- Joins a gearmotor's shaft to a two-disc track sprocket and carries the sprocket.
- Datum: the gearmotor's mounting face; distances run outward along the shaft.
- Shaft: 4 mm diameter, ends at 14.5 mm, with a flat 1.5 mm from its axis over the last 11 mm. The motor's boss ends at 2.5 mm.
- Two screw heads beside the shaft reach out to 5 mm; stay within 5.7 mm of the axis there.
- Inner disc: from 13 to 15 mm, slid on from the end. Its hole is cut to suit this part and must take torque.
- Outer disc: inner face at 43 mm, with a 4.3 mm centre hole.
- Load: 0.42 N m both ways, and 17 N across the shaft at 29 mm.
- It must come off with a hex key. 4,000 a year, for dry rooms.

The reach settles the length: 40 mm, from 3 mm, just clear of the boss, to the outer disc at 43 mm. It is turned from 9 mm bright bar in 6061-T6, which cuts and taps cleanly, so the outside needs no turning.

A 4 mm bore, 13 mm deep, takes 11.5 mm of shaft. Two M3 holes, 3.5 and 7.5 mm from that end, let set screws bear on the shaft's flat. The 2.5 mm wall gives each five threads.

A flat is milled along the full length, 3.5 mm from the axis, so the inner disc slides on and is driven by shape. At the flat's edge 0.42 N m makes about 0.42 / 0.0028 = 150 N. The flat lies opposite the set screws and leaves 1.5 mm over the bore.

The far end has an M4 thread 9.5 mm deep, which pulls the outer disc against the end face.

The model, in CadQuery:

```python
"""Coupling. z runs outward from its motor end, which stands 3 mm from the gearmotor's mounting face."""

import math
import cadquery as cq

CHAMFER = 0.3
THREAD_PITCH = {2: 0.4, 2.5: 0.45, 3: 0.5, 4: 0.7}
DRILL_PAST, DRILL_POINT = 3, 118  # pitches of core hole under a thread; the drill's angle
COUPLING_D = 9
COUPLING_L = 40
COUPLING_FLAT = 3.5
COUPLING_BORE_DEPTH, COUPLING_M4_DEPTH = 13, 9.5
SET_SCREWS_AT = (3.5, 7.5)
SHAFT_D = 4


def point_length(d):
    return d / 2 / math.tan(math.radians(DRILL_POINT / 2))


def drilled_hole(d, depth):
    """A blind hole, down from the origin, that ends in the drill's point."""
    return (
        cq.Workplane("XZ")
        .polyline([(0, 0), (d / 2, 0), (d / 2, -depth), (0, -depth - point_length(d))])
        .close()
        .revolve(360, (0, 0), (0, 1))
    )


def tapped_hole(d, depth):
    """A blind thread, at its major diameter, over its core hole."""
    core = drilled_hole(d - THREAD_PITCH[d], depth + DRILL_PAST * THREAD_PITCH[d])
    return core.union(cq.Workplane("XY").circle(d / 2).extrude(-depth))


coupling = cq.Workplane("XY").circle(COUPLING_D / 2).extrude(COUPLING_L)

# for the gearmotor's 4 mm D shaft
bore = drilled_hole(SHAFT_D, COUPLING_BORE_DEPTH).rotate((0, 0, 0), (1, 0, 0), 180)
coupling = coupling.cut(bore)
coupling = coupling.faces("<Z or >Z").edges().chamfer(CHAMFER)

coupling = coupling.cut(tapped_hole(4, COUPLING_M4_DEPTH).translate((0, 0, COUPLING_L)))

flat = (
    cq.Workplane("XY", origin=(COUPLING_FLAT, 0, 0))
    .box(COUPLING_D, COUPLING_D, COUPLING_L, centered=(False, True, False))
)
coupling = coupling.cut(flat)

set_screws = (
    cq.Workplane("YZ")
    .pushPoints([(0, z) for z in SET_SCREWS_AT])
    .circle(3 / 2)  # M3
    .extrude(-COUPLING_D)
)
coupling = coupling.cut(set_screws)

result = coupling
```
